- Job: carry the battery of a small indoor vehicle, and guide it as it slides in from the rear.
- Datum: the middle of the battery's plan, at the tray's underside; y points to the rear.
- Battery: 7.5 kg, body 260 mm wide, 170 long and 114 high. It slides on two skids, 3 mm high and 24 wide, 224 mm apart between centres. Its front must come to rest at y = -85.
- A separate keeper holds it from behind, and pads hold it from above.
- Supports: a steel shelf with M4 nuts at x = ±80, y = 22 and 65, and two M4 legs at x = ±80, y = -65, all at one height.
- Hard stops reach 4 m/s², which makes 30 N on the battery.
- The battery must go in without looking, and nothing may catch it.
- 150 a year, indoors.

With 30 N to hold, stiffness and price decide. I take 2 mm mild steel, laser-cut, ground at its rear edge, bent and zinc-plated.

The sides stand 40 mm high and leave 1.5 mm of play on each side of the battery. That is enough for it to slide, but not to find its way in blind: walls that end square at the rear catch a battery that comes a few millimetres off the middle. So each side wall runs on 15 mm past the floor, from 8 mm above the underside upward, and is bent out by 8 mm there. That takes in a battery up to 9 mm off the middle. The front wall is 20 mm high with its inner face at y = -85, and stops the battery there. The rear is open. The walls don't meet at the corners, so there is nothing to weld and the bends don't collide.

Six 4.5 mm holes match the shelf and the legs. M4 button heads are 2.2 mm high, and at x = ±80 they lie between the skids, so the battery passes over them.

An opening of 130 x 110 mm in the floor takes out 0.22 kg. It lies between the screws, and the skids run outside it on whole sheet.

The shelf runs on behind the tray, and skids that slide along it would butt against a square edge of the 2 mm sheet. So the floor's rear edge has a ramp 6 mm long, ground right down to the shelf. The side bends reach 4 mm up on the inside, but the battery's body comes in only 3 mm above the shelf. They therefore end at the top of the ramp, where the body has risen to 5 mm.

The model, in CadQuery:

```python
"""Battery tray. Open at the back, where the battery slides in."""

import math

import cadquery as cq

SIDES = (1, -1)
CLEAR = {3: 3.4, 4: 4.5, 5: 5.5, 6: 6.6}  # clearance holes, ISO 273
BATTERY = (260, 170, 114)
BATTERY_Y = 150
TRAY_T, TRAY_H, TRAY_PLAY, TRAY_SCREWS = 2, 40, 1.5, [(s * 80, y) for y in (172, 215) for s in SIDES]
TRAY_LEGS = [(s * 80, 85) for s in SIDES]
MOUTH_L, MOUTH_OUT, MOUTH_Z = 15, 8, 8  # the sides run on so far behind the floor, bent out, from so high up
RAMP_L = 6  # on the floor's rear edge, down to the shelf

mid = TRAY_T / 2
x, y = BATTERY[0] / 2 + TRAY_PLAY + mid, BATTERY[1] / 2 + mid
flat_x, flat_y = x - 2.5 * TRAY_T, y - 2.5 * TRAY_T
ramp_top = flat_y - RAMP_L  # the side bends end here too, so that the battery rises before it meets them
inside, outside = TRAY_T, 2 * TRAY_T  # bend radii

# floor and sides
sides = (
    cq.Workplane("XZ", origin=(0, -RAMP_L / 2, 0))
    .polyline([
        (-x - mid, TRAY_H), (-x - mid, 0), (x + mid, 0), (x + mid, TRAY_H),
        (x - mid, TRAY_H), (x - mid, TRAY_T), (-x + mid, TRAY_T), (-x + mid, TRAY_H),
    ])
    .close()
    .extrude(flat_y - RAMP_L / 2, both=True)
)
sides = sides.edges("|Y").edges(">>Z[1]").fillet(inside)
sides = sides.edges("|Y").edges("<Z").fillet(outside)

# floor and front
front = (
    cq.Workplane("YZ")
    .polyline([
        (-y - mid, TRAY_H / 2), (-y - mid, 0), (ramp_top, 0),
        (ramp_top, TRAY_T), (-y + mid, TRAY_T), (-y + mid, TRAY_H / 2),
    ])
    .close()
    .extrude(flat_x, both=True)
)
front = front.edges("|X").edges(">>Z[1]").edges("<Y").fillet(inside)
front = front.edges("|X").edges("<Z").edges("<Y").fillet(outside)

# ramp for the skids
ramp = (
    cq.Workplane("YZ")
    .polyline([(ramp_top, 0), (flat_y, 0), (ramp_top, TRAY_T)])
    .close()
    .extrude(flat_x, both=True)
)

# flared ends, which lead the battery in
turn = math.atan2(MOUTH_OUT, MOUTH_L)
mitre = mid * math.tan(turn / 2)
across, along = mid * math.cos(turn), mid * math.sin(turn)
end_x, end_y = x + MOUTH_OUT, flat_y + MOUTH_L
flare = (
    cq.Workplane("XY", origin=(0, 0, MOUTH_Z))
    .polyline([
        (x - mid, 0), (x + mid, 0), (x + mid, flat_y - mitre),
        (end_x + across, end_y - along), (end_x - across, end_y + along), (x - mid, flat_y + mitre),
    ])
    .close()
    .extrude(TRAY_H - MOUTH_Z)
)
flare_z = (MOUTH_Z + TRAY_H) / 2
for point, radius in (
    ((x + mid, flat_y - mitre, flare_z), inside),
    ((x - mid, flat_y + mitre, flare_z), outside),
):
    flare = flare.edges("|Z").edges(cq.selectors.NearestToPointSelector(point)).fillet(radius)

screw_holes = (
    cq.Workplane("XY")
    .pushPoints([(u, v - BATTERY_Y) for u, v in TRAY_SCREWS + TRAY_LEGS])
    .circle(CLEAR[4] / 2)
    .extrude(TRAY_T)
)
window = cq.Workplane("XY").center(0, -10).rect(130, 110).extrude(TRAY_T).edges("|Z").fillet(12)

result = (
    sides.union(front)
    .union(ramp)
    .union(flare)
    .union(flare.mirror("YZ"))
    .cut(screw_holes)
    .cut(window)
)
```
